This cover hides the rear of a therapy table's right foot; x runs outward from the machine's centre, y rearward and z up from the floor, in mm. Below it lies a beam from z = 87 to 103, between x = 570 and 675 back to y = 645 (its outer edge starts at x = 691 under the cover's front end and reaches 675 at y = 200), then turning in at 45 degrees to the cabinet wall at x = 472; a cross tube, 128 high, passes at y = 582 to 658, leads lie beside the beam, and M4 posts end at z = 132.9 at (632, 160), (620, 460) and (580, 640). In front it continues a cover that ends at y = 130 with a section from x = 526 to 722 and z = 76 to 144, 3 degrees of draft and 18 mm edges; separate ribs, every 85 mm back to y = 565, then one across at y = 675 and one along the slanted rear edge, take a 1,000 N tread, nothing may pass x = 740, and 40 are needed a year.

A shell over 700 mm long at 40 a year suits vacuum forming: 3 mm ABS over a cheap tool, trimmed and painted. The ribs carry the tread, so the sheet only spans from one to the next.

The front section repeats the neighbour's, with a 0.3 mm seam. Its 3 degrees of draft and 18 mm edges also let the sheet leave the tool and keep it from thinning at the rim. Round the beam's corner the outer wall turns in at 45 degrees, as the beam does, and a wing covers the cross tube. On the tool the wing runs on past the cabinet wall and is trimmed 1 mm short of it.

A recess 8 mm deep in the top brings the sheet down onto the three posts. Screw heads then lie below the rim, where no shoe catches them. The lower edge, at z = 76, hangs 11 mm below the beam and hides it.

The model, in CadQuery:

```python
"""Right heel cover."""

import math
import cadquery as cq

CLEAR = {3: 3.4, 4: 4.5, 5: 5.5, 6: 6.6, 8: 9, 10: 11}
WALL = 3  # formed ABS covers
SKIRT = 10  # of a formed cover, trimmed off after forming
SEAM = 0.3
PLATE = 15.88
CASTOR_H = 87
DECK = CASTOR_H + PLATE  # top of base plate and foot beams
FOOT_IN, FOOT_OUT, FOOT_FRONT, FOOT_HEEL, FOOT_WING = 526, 722, -255, 615, 555
FOOT_LOW, FOOT_TOP, FOOT_EDGE, FOOT_DRAFT = 76, 144, 18, 3
FOOT_STANDOFF = 30
FOOT_RECESS = DECK + FOOT_STANDOFF + WALL
COLLAR_END = 130
FOOT_SCREWS = [(632, 160), (620, 460), (580, 640)]
HEEL_RECESS = (582, 684)
CABINET_HALF = 472
CABINET_REAR = 950


def outline(corners, z, inset=0):
    """A closed profile at z through anticlockwise corners (x, y, radius), moved inward by inset."""
    spots, ends = [cq.Vector(x, y) for x, y, _ in corners], []
    for k, (_, _, radius) in enumerate(corners):
        a = (spots[k] - spots[k - 1]).normalized()
        b = (spots[(k + 1) % len(spots)] - spots[k]).normalized()
        turn = math.atan2(a.cross(b).z, a.dot(b))
        inward = cq.Vector(-a.y - b.y, a.x + b.x).normalized()
        tip = spots[k] + inward * (inset / math.cos(turn / 2))
        r = radius - inset * math.copysign(1, turn)
        back = r * math.tan(abs(turn) / 2)
        middle = tip + inward * math.copysign(r / math.cos(turn / 2) - r, turn)
        ends.append((tip - a * back, middle, tip + b * back))
    profile = cq.Workplane("XY", origin=(0, 0, z)).moveTo(ends[-1][2].x, ends[-1][2].y)
    for start, middle, end in ends:
        profile = profile.lineTo(start.x, start.y).threePointArc(middle, end)
    return profile.close()


def hood(corners, z0, z1, edge, draft, inset=0):
    """What a formed cover encloses, with its skirt; inset gives the room inside it."""
    slope = math.radians(draft)
    return (
        outline(corners, z0 - SKIRT, inset / math.cos(slope) - SKIRT * math.tan(slope))
        .extrude(z1 - inset - z0 + SKIRT, taper=draft)
        .faces(">Z")
        .edges()
        .fillet(edge - inset)
    )


def foot_form(inset):
    past = 400  # the wing runs on to here on the tool, and is trimmed at the cabinet
    sole = [
        (FOOT_IN, FOOT_FRONT, 55),
        (FOOT_OUT, FOOT_FRONT, 55),
        (FOOT_OUT, FOOT_HEEL, 70),
        (past, FOOT_HEEL + FOOT_OUT - past, 30),
        (past, FOOT_WING, 30),
        (FOOT_IN, FOOT_WING, 25),
    ]
    inner, outer = HEEL_RECESS
    tray = [
        (inner, 75, 14),
        (outer, 75, 14),
        (outer, 598, 40),
        (520, 762, 14),
        (520, 598, 14),
        (inner, 598, 30),
    ]
    # the tray is drawn upside down, then turned over into the top
    pad = hood([(x, -y, r) for x, y, r in tray[::-1]], -FOOT_TOP, -FOOT_RECESS, 3, 25, -inset)
    form = hood(sole, FOOT_LOW, FOOT_TOP, FOOT_EDGE, FOOT_DRAFT, inset).cut(
        pad.rotate((0, 0, 0), (1, 0, 0), 180)
    )
    rim = [edge for wire in form.faces(">Z").val().innerWires() for edge in wire.Edges()]
    return form.newObject(rim).fillet(4 - inset)


trim = cq.Workplane("XY", origin=(CABINET_HALF + 1, COLLAR_END + SEAM, FOOT_LOW)).box(
    FOOT_OUT - CABINET_HALF,
    CABINET_REAR - COLLAR_END - SEAM,
    FOOT_TOP - FOOT_LOW,
    centered=False,
)
screw_holes = (
    cq.Workplane("XY", origin=(0, 0, FOOT_RECESS + 0.5))
    .pushPoints(FOOT_SCREWS)
    .circle(CLEAR[4] / 2)
    .extrude(-(WALL + 1))
)

heel = foot_form(0).cut(foot_form(WALL)).intersect(trim).cut(screw_holes)

result = heel
```
